This dry housing for the forward camera of an underwater vehicle works in fresh and sea water down to 50 m. It slides into a 62.4 mm pocket in the nose, and three M3 screws on a 48 mm circle hold it from behind. In front, it seals against an acrylic dome with a flange 49 mm across, using an O-ring of 42 × 1.5 mm; six M2.5 screws on a 54 mm circle clamp the dome's ring and reach 6 mm in. Inside stands the camera's holder, 37.7 mm across and 38 mm long, on a soft ring 2 mm high, pressed by the dome. An M10 cable gland enters from behind, 5 mm below centre; its thread is 23 mm long, and the last 3 mm must stand inside to keep the holder from turning. A compass sits in the holder. Ten a year.

The holder and its ring need 40 mm of depth. The gland's 23 mm of thread, less the 3 mm inside, asks for a 20 mm floor. Together they make a barrel 60 mm long.

It is turned from acetal bar, which doesn't corrode, needs no coating and leaves the compass alone. The outside is 62 mm and the bore 38 mm. The 12 mm wall comes from the front face, which has to hold seal and screws side by side. At 0.5 MPa it is stressed by only 2 × 0.5 × 31² / (31² − 19²) = 1.6 MPa.

The O-ring's groove is milled into that face, 2.2 mm wide and 1.15 mm deep, for a squeeze of 23%. The M2.5 threads lie outside the groove and the flange. They are blind, like the three M3 threads in the floor, which stop more than 7 mm short of the dry space. So the gland's hole is the only one through.

The part in build123d (millimetres):

```python
"""Camera barrel, standing on its rear face: z runs forward from there, and y points up in the vehicle."""

import functools
import math
from build123d import *

PORT_D = 10
BARREL_D = 62
BARREL_L = 60
BARREL_BORE, BARREL_FLOOR, BARREL_PORT, BARREL_PCD, BEZEL_PCD, BEZEL_SCREWS = 38, 20, (0, -5), 48, 54, 6
DOME_RING = (42, 1.5)
DOME_GROOVE = (2.2, 1.15)
BEZEL_TAP, BARREL_TAP = (7.5, 10), (9.5, 12)  # depths of thread and drill
CUT = Mode.SUBTRACT


def facing(origin, z_dir, x_dir=None):
    return Location(Plane(origin=origin, x_dir=x_dir, z_dir=z_dir))


def polar(radius, angle):
    return radius * math.cos(math.radians(angle)), radius * math.sin(math.radians(angle))


def profile(*points):
    """Half section of a round piece, as (radius, z)."""
    with BuildSketch(Plane.XZ) as half:
        Polygon(*points, align=None)
    return half.sketch


@functools.cache
def drilled(d, depth, thread=None, thread_depth=None):
    """A blind hole with the drill's point, and its thread."""
    mouth = [(thread / 2, 0), (thread / 2, -thread_depth), (d / 2, -thread_depth)] if thread else [(d / 2, 0)]
    with BuildPart() as hole:
        revolve(profile((0, 0), *mouth, (d / 2, -depth), (0, -depth - 0.3 * d)))
    return hole.part


BARREL_HOLES = [polar(BARREL_PCD / 2, angle) for angle in (90, 210, 330)]
BEZEL_HOLES = [polar(BEZEL_PCD / 2, k * 360 / BEZEL_SCREWS) for k in range(BEZEL_SCREWS)]

r, groove = BARREL_D / 2, DOME_RING[0] / 2
with BuildPart() as barrel:
    revolve(profile((0, 0), (r - 1, 0), (r, 1), (r, BARREL_L), (BARREL_BORE / 2 + 0.3, BARREL_L), (BARREL_BORE / 2, BARREL_L - 0.3),
                    (BARREL_BORE / 2, BARREL_FLOOR), (0, BARREL_FLOOR)))
    with Locations(BARREL_PORT):
        Hole(PORT_D / 2)
    with BuildSketch(Plane.XY.offset(BARREL_L)):
        Circle(groove + DOME_GROOVE[0])
        Circle(groove, mode=CUT)
    extrude(amount=-DOME_GROOVE[1], mode=CUT)
    with Locations([(x, y, BARREL_L) for x, y in BEZEL_HOLES]):
        add(drilled(2.05, BEZEL_TAP[1], 2.5, BEZEL_TAP[0]), mode=CUT)
    with Locations([facing((x, y, 0), (0, 0, -1)) for x, y in BARREL_HOLES]):
        add(drilled(2.5, BARREL_TAP[1], 3, BARREL_TAP[0]), mode=CUT)

result = barrel.part
```
